Hot air from a bank of resistors leaves upward through an opening in a container's roof. A grille must keep fingers out and bear a person's weight.

- Opening: 780 x 644 mm in a 3 mm roof sheet; the grille lies on top. The nearest kerb stands 22 mm outside the opening.
- Six support bars, 4 mm thick, run under the grille parallel to the 780 mm side. They are 90 mm apart, centred in the opening.
- Air: 5.25 m³/s, measured cold. It leaves at about 120 °C on a hot day.
- No finger may pass.
- With the machine cold, a 100 kg person may stand on one shoe of 250 x 100 mm.
- Rain falls on it whenever the lid above is open.
- 160 a year.

Heat, rain and hundreds of cut edges would soon defeat paint, so the grille is bare 304 stainless steel, laser cut and passivated. It measures 796 x 660 mm and laps the roof by 8 mm all round.

It has seven rows of sixty slots, 10 mm wide against fingers and 85 mm long. The 5 mm bridges between the rows lie on the support bars, so the bars take next to no free area. The free area is 420 x 10 x 85 = 0.357 m², and the air passes at 5.25 / 0.357 = 15 m/s, reckoned cold.

Between the slots stand webs 3 mm wide. A shoe presses with 981 / 25,000 = 0.039 N/mm², or 0.51 N/mm on each web. The longest span, from the last bar to the roof's edge, is 95 mm. As a simple beam it sees 0.51 x 95² / 8 / 4.5 = 128 MPa, below the yield of 210. In 2 mm sheet it would be 288 MPa, hence 3 mm.

CAD program (CadQuery, mm):

```python
"""Outlet screen."""

import cadquery as cq

PLATE = 3
SLOT_W = 10
SLOT_BRIDGE = 5
OUTLET_SLOT_L = 85
OUTLET_WEB = 3
DUCT_L = 660
DUCT_W = 796
OUTLET_LAP = 8

pitch_x, pitch_y = SLOT_W + OUTLET_WEB, OUTLET_SLOT_L + SLOT_BRIDGE
nx = int((DUCT_W - 2 * OUTLET_LAP) // pitch_x)
ny = int((DUCT_L - 2 * OUTLET_LAP) // pitch_y)

result = (
    cq.Workplane("XY")
    .rect(DUCT_W, DUCT_L)
    .rarray(pitch_x, pitch_y, nx, ny)
    .rect(SLOT_W, OUTLET_SLOT_L)
    .extrude(PLATE)
)
```
